- Carries the winding of a 12 V magnet coil: 540 turns of 0.5 mm wire, 0.55 mm over the enamel.
- Datum: coil axis z, x toward the connector.
- Inside it: a steel barrel 42 mm in diameter, with a shoulder at z 30.5.
- Above it: the flat roof of a steel can at z 51. The can's inner radius is 34.5 mm, and at least 2 mm of nylon must fit between.
- Two 1 mm brass pins leave the upper end parallel to x, at y ±10 and z 49.9, their inner ends at x 26.5. The wire ends are soldered to them.
- Nylon is then moulded round the wound part at about 270 °C, under pressure.
- In use the coil makes 18 W, in air at up to 110 °C.
- Quantity: 50,000 a year.

Soldering and a 270 °C overmould rule out the common nylons, so the bobbin is injection moulded in PPS-GF40.

The barrel wall is 1.15 mm at the bottom and just under 1 mm at the upper flange. That leaves a window 16.8 mm long and 9.8 mm deep. Thirty turns of 0.55 mm wire fit side by side, and 18 nested layers make 540 turns in about 8.7 mm.

The lower flange is 1.1 mm thick. The upper one is 2.6 mm, because it holds the pins, with 0.6 mm of skin above them. PPS is brittle and a pressed-in pin would put that skin in tension, so the flange is moulded round the pins.

A slot 1.2 mm wide in the upper flange, 0.6 mm deep at its inner end and 0.3 mm at the rim, leads the wire's start out past the later turns. It begins at x 20.9, where the barrel's surface lies at y 7.5. From x 21.7 it would stop 0.8 mm short of the barrel, more than one wire, and the wire's start would lie in the way of the second layer. One corner of the slot cuts 0.2 mm into the barrel wall and leaves 0.8 mm there. The flange faces slope and the bore opens by 0.2 mm a side toward the top, for release from the mould.

The part in FreeCAD (millimetres):

```python
"""Bobbin."""

import math

import FreeCAD as App
import Part
from FreeCAD import Vector

coil_z = 29
play = 0.05
can_t = 2
can_z = coil_z + 24
barrel_r = 21
bobbin_z = coil_z + 1.5
bobbin_r = 32
bobbin_t = 1.1
bobbin_head = 2.6
bobbin_top = can_z - can_t
harness_z = bobbin_top - 1.1  # level of the pins
tab_pitch = 5
tab_ys = [tab_pitch * k for k in range(-2, 3)]
lead_ys = tab_ys[0], tab_ys[-1]  # the pins lie in line with the connector's outer tabs
pin_d = 1
pin_x = 26.5
lead_slot_y, lead_slot_w, lead_slot_depth = 7.5, 1.2, 0.6


def turned(section):
    """Revolves a section about z."""
    return section.revolve(Vector(0, 0, 0), Vector(0, 0, 1), 360)


bore, core, head = barrel_r + play, barrel_r + bobbin_t + 0.1, bobbin_top - bobbin_head
blank = Part.Face(
    Part.makePolygon(
        [
            Vector(bore, 0, bobbin_z),
            Vector(bobbin_r, 0, bobbin_z),
            Vector(bobbin_r, 0, bobbin_top),
            Vector(bore + 0.2, 0, bobbin_top),
            Vector(bore, 0, bobbin_z),
        ]
    )
)

fillet_r = 0.4
slope = math.atan2(0.3, bobbin_r - core)  # of the flanges' inner faces
setback = fillet_r / math.tan(math.pi / 4 + slope / 2)  # from the corner to the fillet's ends


def fillet(z, side):
    """Arc from the barrel to a flange at height z, side being 1 for the upper flange and -1 for the lower."""
    corner = Vector(core, 0, z)
    centre = Vector(core + fillet_r, 0, z - side * setback)
    middle = centre + (corner - centre).normalize() * fillet_r
    end = corner + Vector(math.cos(slope), 0, side * math.sin(slope)) * setback
    return Part.Arc(Vector(core, 0, centre.z), middle, end)


lower, upper = fillet(bobbin_z + bobbin_t, -1), fillet(head, 1)
flanks = Part.makePolygon(
    [
        lower.EndPoint,
        Vector(bobbin_r, 0, bobbin_z + bobbin_t - 0.3),
        Vector(bobbin_r, 0, head + 0.3),
        upper.EndPoint,
    ]
)
barrel = Part.makeLine(upper.StartPoint, lower.StartPoint)
winding = Part.Face(Part.Wire([lower.toShape(), *flanks.Edges, upper.toShape(), barrel]))
bobbin = turned(blank.cut(winding))

# The thick flange is moulded round the two pins, and a slot leads the wire's start out past the turns
pins = [Part.makeCylinder(pin_d / 2, bobbin_r, Vector(pin_x, y, harness_z), Vector(1, 0, 0)) for y in lead_ys]
lead_slot_x = (core**2 - lead_slot_y**2) ** 0.5  # the barrel's surface at the slot's middle
lead_slot = Part.makeBox(
    bobbin_r,
    lead_slot_w,
    2 * lead_slot_depth,
    Vector(lead_slot_x, lead_slot_y - lead_slot_w / 2, head - lead_slot_depth),
)

result = bobbin.cut(pins).cut(lead_slot).removeSplitter()
Part.show(result)
```
